At the end of each drone arm this part carries a motor on top and its speed controller below.

Datum: where the motor's axis crosses the arm tube's axis at right angles.
- Tube: carbon fibre, 30 mm outside, 1.5 mm wall, ending 30 mm inboard. A 3.2 mm blind rivet from below, 45 mm inboard, keeps it from turning.
- Motor: 26 mm pilot, 2 mm deep; four M4 on a 40 mm circle, at 45° to the arm, screwed from below.
- Controller: 100 x 50 mm, from 54 mm inboard to 46 mm outboard, held by three 4.8 mm cable ties. Its leads run into the tube.
- Thrust is 90 N upward, with 2.9 N m about the motor's axis.
- The tube must be replaceable.
- Rain and salt air; 160 a year.

A clamp holds the tube without glue, so it can be changed once its rivet is drilled out. Its bore is 30.12 mm and 45 mm deep, one and a half diameters. Slits of 1 mm on both sides, 36 mm long, let four M3 screws close it; the rivet's hole lies beyond the screws. At the clamp's mouth, thrust bends the tube with 90 x 0.075 = 6.8 N m.

The motor sits on a box 80 mm long, 50 wide and 40 high. It is pocketed from below to a 4 mm deck and 2.5 mm sides, which keeps weight off the arm's tip and opens the room for the leads. A 22 mm hole leads them through the 3 mm web into the tube.

The box is as wide as the controller, which lies flat against its underside. Three 10 mm holes through the sides take the ties. Milling from 6061 bar gives the bore and motor seat in true relation, and the bore is made before the slits. Wet with salt, the carbon tube would corrode bare aluminium, so the part is anodised all over after milling, the bore included.

The part in build123d (millimetres):

```python
"""Motor mount."""

import math
from build123d import *

M3_CLEAR = 3.4
M4_CLEAR = 4.5
LEAD_IN = 0.5
SLIT = 1
CLAMP_PLAY = 0.12
ARM_L = 490
HEADINGS = (45, 135, -135, -45)
POCKET_R = 6.5
SLEEVE_D = 36
ARM_D = 30
TUBE_FROM = 20
TUBE_L = 440
RIVET_HOLE = 3.3
RIVET_XS = (55, 445)
MOUNT_W, MOUNT_H, MOUNT_NOSE, MOUNT_R, MOUNT_WALL, MOUNT_DECK = 50, 40, 50, 6, 2.5, 4
CLAMP_FROM, CLAMP_TO, CLAMP_EAR, CLAMP_R, CLAMP_SLIT_L = -75, TUBE_FROM + TUBE_L - ARM_L, 14, 6.2, 36
MOUNT_SCREWS, MOUNT_SEAT, MOUNT_SEAT_D = [(x, y) for x in (-68, -54) for y in (-21, 21)], 5, 6
MOUNT_WAY, MOUNT_WEB, MOTOR_PILOT = 22, 3, 26
TIE_XS = (-14, 11, 36)
TIE_Z = -8
TIE_HOLE = 10
MOTOR_PCD = 40
UP, DOWN = (Align.CENTER, Align.CENTER, Align.MIN), (Align.CENTER, Align.CENTER, Align.MAX)


def outline(*corners):
    """A face through corners (x, y) or (x, y, radius)."""
    with BuildSketch() as sketch:
        with BuildLine():
            FilletPolyline(*[c[:2] for c in corners], radius=[c[2] if len(c) > 2 else 0 for c in corners], close=True)
        make_face()
    face = sketch.face()
    return face if face.normal_at().Z > 0 else -face


def turned(angle, along, across):
    a = math.radians(angle)
    return along * math.cos(a) - across * math.sin(a), along * math.sin(a) + across * math.cos(a)


def facing(at, normal):
    return Location(Plane(at, z_dir=normal))


def bore(d, depth, lead=LEAD_IN):
    """The room of a flat-bottomed bore below z = 0, with its lead-in."""
    side = Wire.make_polygon([(0, 0, 0), (d / 2 + lead, 0, 0), (d / 2, 0, -lead), (d / 2, 0, -depth), (0, 0, -depth)])
    return Solid.revolve(Face(side), 360, Axis.Z)


MOTOR_SCREWS = [turned(a, MOTOR_PCD / 2, 0) for a in HEADINGS]


def clamp_section():
    with BuildSketch() as section:
        Circle(SLEEVE_D / 2)
        Rectangle(MOUNT_W, CLAMP_EAR)
        fillet(section.vertices().filter_by(lambda v: abs(v.X) < MOUNT_W / 2 - 1 and abs(abs(v.Y) - CLAMP_EAR / 2) < 0.01), CLAMP_R)
    return section.sketch


def mount_plan(start):
    w = MOUNT_W / 2
    return outline((start, -w), (MOUNT_NOSE, -w, MOUNT_R), (MOUNT_NOSE, w, MOUNT_R), (start, w))


def mount_pocket():
    w = MOUNT_W / 2 - MOUNT_WALL
    return outline(*[(x, y, POCKET_R) for x, y in ((CLAMP_TO + MOUNT_WEB, -w), (MOUNT_NOSE - MOUNT_WALL, -w), (MOUNT_NOSE - MOUNT_WALL, w), (CLAMP_TO + MOUNT_WEB, w))])


h, clamp, plan, pocket = MOUNT_H / 2, clamp_section(), mount_plan(CLAMP_TO), mount_pocket()
with BuildPart() as mount:
    extrude(plan, amount=h, both=True)
    extrude(Plane.YZ.offset(CLAMP_FROM) * clamp, amount=CLAMP_TO - CLAMP_FROM)
    extrude(Plane.XY.offset(-h) * pocket, amount=MOUNT_H - MOUNT_DECK, mode=Mode.SUBTRACT)
    with Locations(facing((CLAMP_FROM, 0, 0), (-1, 0, 0))):
        add(bore(ARM_D + CLAMP_PLAY, CLAMP_TO - CLAMP_FROM), mode=Mode.SUBTRACT)
        Cylinder(MOUNT_WAY / 2, CLAMP_TO + MOUNT_WEB - CLAMP_FROM + 1, align=DOWN, mode=Mode.SUBTRACT)
    with Locations((CLAMP_FROM, 0, 0)):
        Box(2 * CLAMP_SLIT_L, 2 * MOUNT_W, SLIT, mode=Mode.SUBTRACT)
    with Locations(*MOUNT_SCREWS):
        Hole(3 / 2)
        Cylinder(M3_CLEAR / 2, h, align=UP, mode=Mode.SUBTRACT)
    with Locations(*[(x, y, MOUNT_SEAT) for x, y in MOUNT_SCREWS]):
        Cylinder(MOUNT_SEAT_D / 2, h, align=UP, mode=Mode.SUBTRACT)
    with Locations((RIVET_XS[1] - ARM_L, 0, 0)):
        Cylinder(RIVET_HOLE / 2, SLEEVE_D, align=DOWN, mode=Mode.SUBTRACT)
    with Locations((0, 0, h)):
        add(bore(MOTOR_PILOT, MOUNT_DECK), mode=Mode.SUBTRACT)
    with Locations(*MOTOR_SCREWS):
        Cylinder(M4_CLEAR / 2, h, align=UP, mode=Mode.SUBTRACT)
    with Locations(*[facing((x, 0, TIE_Z), (0, 1, 0)) for x in TIE_XS]):
        Hole(TIE_HOLE / 2)

result = mount.part
```
